- Closes the underside of a robot arm's foot and keeps dust and splashes out of the wiring room.
- Opening to cover: 124 mm across, in the middle of a round recess 141 mm across and 5 mm deep.
- Threads in the recess floor: four M3 on a 132 mm circle, 90° apart.
- The foot stands flat on a machine frame, so plate and screw heads must stay inside the recess.
- No load except its own screws. IP54.
- Comes off for work on the harness. 1,000 a year.

This is a flat lid with no load, so a laser-cut disc of 5052 sheet is enough, with no forming and no tool to pay for.

At 140 mm across it drops into the 141 mm recess with 0.5 mm all round and overlaps the opening by 8 mm, which gives a bead of sealant a proper land. Four 3.4 mm holes on the 132 mm circle take M3 button heads and leave 2.3 mm of metal to the edge.

Depth settles the thickness: 2 mm of plate plus a 1.65 mm head makes 3.65 mm, so 1.35 mm stays free above the machine frame. The holes are evenly spaced and the disc has no wrong way up.

CAD program (CadQuery, mm):

```python
"""Base plate."""

import cadquery as cq

BASE_RING = (62, 70)
BASE_PLATE_T = 2
BASE_SCREW_R = 66
THREADS = {2: (0.4, 2.4, 3.8, 1.5), 2.5: (0.45, 2.9, 4.5, 2), 3: (0.5, 3.4, 5.5, 2.5), 4: (0.7, 4.5, 7, 3), 5: (0.8, 5.5, 8.5, 4),
           6: (1, 6.6, 10, 5), 8: (1.25, 9, 13, 6)}

plate = (
    cq.Workplane("XY")
    .circle(BASE_RING[1])
    .extrude(BASE_PLATE_T)
    .faces(">Z")
    .workplane(origin=(0, 0, BASE_PLATE_T))
    .polarArray(BASE_SCREW_R, 45, 360, 4)
    .hole(THREADS[3][1])
)

result = plate
```
